- Connects the ceiling frame of a grab pole to the top of its column, so that the frame can be taken off and moved to another tube.
- Column tube: 38.1 mm outside, with a cross hole 26 mm below its end.
- Pin: 8 mm clevis pin, 50 mm long. Its clip hole begins 45.5 mm from the head.
- Frame: a steel beam, 50 mm wide with 3 mm corner radii, lies flat on top of this part.
- Load: 2,500 N up through the pin, or 4,100 N if the jack is overtightened. The tube's end must not press on the beam.
- The beam bends most right here and should not be cut.
- In sight, indoors; 30,000 a year.

A short sleeve round the tube leaves the beam whole: it is welded to the beam's underside, with no hole needed.

Tube of 42 x 1.6 mm gives a 38.8 mm bore, so the column slips in with 0.7 mm of play. The outside suits two neighbours. It stays within the beam's 44 mm flat, and it leaves 3.5 mm between pin head and clip.

The cross hole is 8.5 mm, 13 mm above the mouth of a 41 mm length. That puts 28 mm above the pin, 2 mm more than the column tube has, so the pin takes the load and the tube's end stays clear of the beam.

The pin pushes up on two walls: 4,100 / (2 x 1.6 x 8) = 160 MPa in S355, with the longer side of the socket behind it.

Sawing, one drilling, tumbling and black paint are all it needs.

The model, in FreeCAD:

```python
"""Ceiling socket."""

import FreeCAD as App
import Part
from FreeCAD import Vector

PIN_HOLE = 8.5  # for an ISO 2341 clevis pin of 8
SOCKET_D, SOCKET_WALL, SOCKET_L = 42, 1.6, 41  # welded under the beam, which stays whole where it bends most
SOCKET_PIN = 13  # above the socket's mouth


def tube(d, wall, length):
    """A cut length of round tube, standing on z = 0."""
    return Part.makeCylinder(d / 2, length).cut(Part.makeCylinder(d / 2 - wall, length))


pin_hole = Part.makeCylinder(
    PIN_HOLE / 2, 2 * SOCKET_D, Vector(-SOCKET_D, 0, SOCKET_PIN), Vector(1, 0, 0)
)
socket = tube(SOCKET_D, SOCKET_WALL, SOCKET_L).cut(pin_hole)

result = socket
Part.show(result)
```
